- **Job:** cushion the lower edges of 25 glass slides in a storage box, so that they do not chip when let go.
- **Floor it is fixed to:** flat polystyrene, 67.5 mm wide and 130.6 mm long. An R0.75 rounding rises at both ends of that flat, and along its sides at the feet of the ribs that part the slides.
- **Slides:** 75 to 76.2 mm long, across the floor's width and roughly centred, 5.2 mm apart. They are up to 26 mm tall and weigh 5 g. Their ends reach out over the rounding and must not rest on it.
- **Above:** the shut lid's lining is 28 mm over the floor. Slides need about 1 mm of headroom.
- **Slot numbers:** a strip of floor at least 3 mm wide must stay visible along one long side.
- **Worst knock:** one slide falling 18 mm.
- **Surroundings:** dry, -20 to 60 °C, dusted only.
- **Quantity:** 100,000 a year, fitted by hand.

Thickness is settled from both sides. The pad must top the 0.75 mm rounding, or the slide ends would stand on plastic. It must also leave 1 mm above a 26 mm slide in a 28 mm space. A 1 mm sheet does both, with 0.25 mm over the rounding.

Fine cork is soft enough to take a 5 g slide's edge. It comes on a roll with a self-adhesive back, so fitting is peel and press. A steel-rule die cuts the plain outline, with R0.5 corners.

A length of 130.5 mm is too tight: it leaves only 0.05 mm at each end of the flat. A steel-rule die holds about ±0.4 mm and a hand places no finer, so many pads would ride up a rounding and lift there. The length is therefore 129 mm, which leaves 0.8 mm at each end, enough for both, and still reaches over 1 mm past the outermost slides. A width of 64 mm is too tight as well: it leaves 3.5 mm of the flat, and the numbers need 3 mm of that, so only 0.5 mm is left to keep the pad off the rounding at the rib feet. The width is therefore 62.5 mm, laid 1 mm from one side of the flat, which leaves 4 mm bare on the other for the numbers. With die and hand both 0.4 mm out, the pad still clears the rounding by 0.2 mm and the strip keeps 3.2 mm. The slides overhang the cork at both ends, but most of each edge is carried.

The part in CadQuery (millimetres):

```python
"""Cork liner."""

import cadquery as cq

CORK_L, CORK_W = 129, 62.5
CORK_T = 1
DIE_CORNER = 0.5

result = (
    cq.Workplane("XY")
    .rect(CORK_W, CORK_L)
    .extrude(CORK_T)
    .edges("|Z")
    .fillet(DIE_CORNER)
)
```
